This shaft carries a cleaning disc of a window robot and is driven by a gear between its two bearings. Heights in mm from the glass.

- Bearings: bore 8, width 5, at 20.5 to 25.5 and 38 to 43. The shaft must slide into them by hand.
- Gear: 26.8 to 34.6, with a hexagonal bore 10.05 across flats and corners rounded to 11.5. It goes on from above and must stay put.
- Disc hub: 8 to 20.5, bore 8.05 with two flats 6.05 apart. It is clamped upwards against the lower bearing's inner ring and comes off for service from below.
- Loads: 2 N m; 20 N sideways at the glass; 39 N upwards.
- 70 rpm; the lower end is wet.
- 100,000 a year.

Wet at one end and running in bearings at the other, the shaft is turned from stainless steel 303, which cuts freely. Both 7.99 mm journals come from one chucking, so they run true to each other.

The lower end has two milled flats, 6 mm apart, and an M3 thread. It stops at 8.5 mm, 0.5 mm inside the hub, so the screw clamps hub and bearing ring against the shoulder at 25.5 mm.

The gear sits on a hexagon of 10 mm, between a thin collar and a clip in a groove, with 0.1 mm of float. A second shoulder ends 0.1 mm below the upper bearing, which then backs the upward push.

The side load bends the flatted end with 20 N x 20.5 mm = 0.41 N m where it meets the bearing. Even counted as a bar of 6 x 5.3 mm, that is 15 MPa. The torque of 2 N m adds about 55 MPa of shear, which the steel stands.

CAD program (CadQuery, mm):

```python
"""Output shaft."""

import math

import cadquery as cq

WALL = 2
FIT = 0.1
HUB_Z = 8
GEAR_Z = 26.8
GEAR_W = 7.8
BEARING_BORE = 8
BEARING_W = 5
BEARING_Z = (20.5, 38)
SHAFT_Z, SHAFT_D, SHAFT_NECK_D, SHAFT_FLATS, DISC_FLATS, FLATS_TOP = HUB_Z + 0.5, 11.4, 9.8, 10, 6, BEARING_Z[0] + 0.3
JOURNAL_D, CLIP_Z, CLIP_GROOVE = BEARING_BORE - 0.01, GEAR_Z + GEAR_W + FIT, (8, 1.1)  # g6 journals; DIN 6799 size 8
TAP_DEPTH, DRILL_DEPTH = 7.5, 10


def turned(*points):
    """A half section revolved about an upright axis."""
    return cq.Workplane("XZ").polyline(points).close().revolve(360, (0, 0), (0, 1))


SHAFT_TOP, SHAFT_SHOULDERS = BEARING_Z[1] + BEARING_W, (BEARING_Z[0] + BEARING_W, BEARING_Z[1] - FIT)
COLLAR_Z = SHAFT_SHOULDERS[0] + 0.5

(groove_d, groove_w), (low, high), journal, neck = CLIP_GROOVE, SHAFT_SHOULDERS, JOURNAL_D / 2, SHAFT_NECK_D / 2
shaft = turned(
    (0, SHAFT_Z), (journal - 0.5, SHAFT_Z), (journal, SHAFT_Z + 0.5), (journal, low), (neck, low), (neck, COLLAR_Z), (SHAFT_D / 2, COLLAR_Z), (SHAFT_D / 2, CLIP_Z),
    (groove_d / 2, CLIP_Z), (groove_d / 2, CLIP_Z + groove_w), (neck, CLIP_Z + groove_w), (neck, high - 0.3), (neck - 0.3, high), (journal, high),
    (journal, SHAFT_TOP - 0.5), (journal - 0.5, SHAFT_TOP), (0, SHAFT_TOP),
)

# Two flats for the disc's hub, six for the gear
disc_flats = (
    cq.Workplane("XY", origin=(0, 0, SHAFT_Z))
    .pushPoints([(0, (DISC_FLATS + WALL) / 2), (0, -(DISC_FLATS + WALL) / 2)])
    .rect(SHAFT_D, WALL)
    .extrude(FLATS_TOP - SHAFT_Z)
)
gear_flats = (
    cq.Workplane("XY", origin=(0, 0, GEAR_Z))
    .circle(SHAFT_D)
    .polygon(6, SHAFT_FLATS / math.cos(math.radians(30)))
    .extrude(CLIP_Z - GEAR_Z)
)
shaft = shaft.cut(disc_flats).cut(gear_flats)

shaft = shaft.cut(
    turned((0, SHAFT_Z), (1.5, SHAFT_Z), (1.5, SHAFT_Z + TAP_DEPTH), (1.25, SHAFT_Z + TAP_DEPTH), (1.25, SHAFT_Z + DRILL_DEPTH), (0, SHAFT_Z + DRILL_DEPTH + 0.75))
)

result = shaft
```
